A compound gear is wanted for the middle of a small gear train, which drives both the wheels and the side brushes of a robot vacuum; 200,000 a year. It turns on a fixed 2 mm steel pin between two shoulders, 6.45 mm apart in the brush drive and 6.55 mm in the wheel drive.

Heights are from the lower shoulder. A nylon pinion of 12 teeth, module 0.6, profile shift +0.3, drives it from 14.4 mm away and reaches up to 3.0 mm. It drives a nylon wheel of module 0.7, shift -0.3, which lies between 3.2 and 6.2 mm: 30 teeth at 14.7 mm in the wheel drive, 36 teeth at 16.8 mm in the brush drive. It runs at up to about 480 rpm, and a stalled wheel puts 0.10 N m through it. The gear room is closed, with no more than a little grease.

The two centre distances settle the teeth. At module 0.6, 14.4 mm from a 12-tooth pinion calls for 36 teeth, and at module 0.7 both driven wheels call for a pinion of 12. The pinion is shifted out by 0.3 so that its few teeth aren't undercut, and the wheel is shifted in by 0.3 to match its driver.

The pinion's teeth are the weak place. At a stall they carry 0.10 / 0.0042 = 24 N over 3 mm of face, about 33 MPa with a form factor of 0.35. Acetal stands that for a short stall, and it runs well dry against nylon. Full round roots keep the notch effect low.

Both rings are moulded in one piece, cut in the same core plate so that they stay concentric. The wheel is 2.8 mm thick and the pinion 3.4 mm high. That makes 6.2 mm, with at least 0.25 mm of end play. The bore is 2.15 mm, to run freely on the pin.

CAD program (build123d, mm):

```python
"""Second gear."""

import math
from build123d import *

SHIFT, BACKLASH = 0.3, 0.08
PINION_TEETH = 12
STAGES = [(0.5, 44), (0.6, 36), (0.7, 30), (0.8, 26)]
LAYERS = [(3, 5.5), (5.8, 8.6), (8.9, 11.9), (12.2, 19)]  # faces of each stage's wheel, from the motor's face, which lies 5.7 below the lower shoulder; this gear's wheel is the second
ROOT_ROUND = 0.5  # height of the full round at the root of the teeth, in modules
GEAR_PIN = 2
GEAR_PLAY = 0.15


def level(z):
    return Plane.XY.offset(z)


def step(point, length, angle):
    return point[0] + length * math.cos(math.radians(angle)), point[1] + length * math.sin(math.radians(angle))


def rods(points, d, z0, z1, mode=Mode.ADD):
    with Locations(*[(x, y, (z0 + z1) / 2) for x, y in points]):
        Cylinder(d / 2, abs(z1 - z0), mode=mode)


def holes(points, d, z0, z1):
    rods(points, d, z0, z1, Mode.SUBTRACT)


CENTRE = [(0, 0)]


def gear_outline(module, teeth, shift):
    """Involute teeth of 20 degrees with round roots, one of them on +x."""
    pitch, pressure = module * teeth / 2, math.radians(20)
    base, root, tip = pitch * math.cos(pressure), pitch + module * (shift - 1.25), pitch + module * (shift + (0.9 if shift > 0 else 1))
    involute = lambda angle: math.tan(angle) - angle
    thick = (math.pi / 2 + 2 * shift * math.tan(pressure) - BACKLASH) / teeth + involute(pressure)
    half = lambda r: math.degrees(thick - involute(math.acos(min(base / r, 1))))
    start = max(base, root + ROOT_ROUND * module)
    radii = (start, 0.6 * start + 0.4 * tip, tip)
    with BuildSketch() as sketch:
        with BuildLine():
            edges = []
            for k in range(teeth):
                middle = 360 * k / teeth
                up, down = ([Vector(*step((0, 0), r, middle + way * half(r))) for r in radii] for way in (-1, 1))
                floor, after = (Vector(*step((0, 0), r, middle + a)) for r, a in ((root, 180 / teeth), (start, 360 / teeth - half(start))))
                edges += [Edge.make_three_point_arc(*up), Edge.make_line(up[2], down[2]), Edge.make_three_point_arc(*down), Edge.make_three_point_arc(down[0], floor, after)]
        add(Face(Wire(edges)))
    return sketch.sketch


k = 1

(z0, z1), z2 = LAYERS[k], LAYERS[k + 1][1] + 0.1
with BuildPart() as gear:
    extrude(gear_outline(*STAGES[k], -SHIFT), z1 - z0)
    extrude(level(z1 - z0) * gear_outline(STAGES[k + 1][0], PINION_TEETH, SHIFT), z2 - z1)
    holes(CENTRE, GEAR_PIN + GEAR_PLAY, 0, z2 - z0)

result = gear.part
```
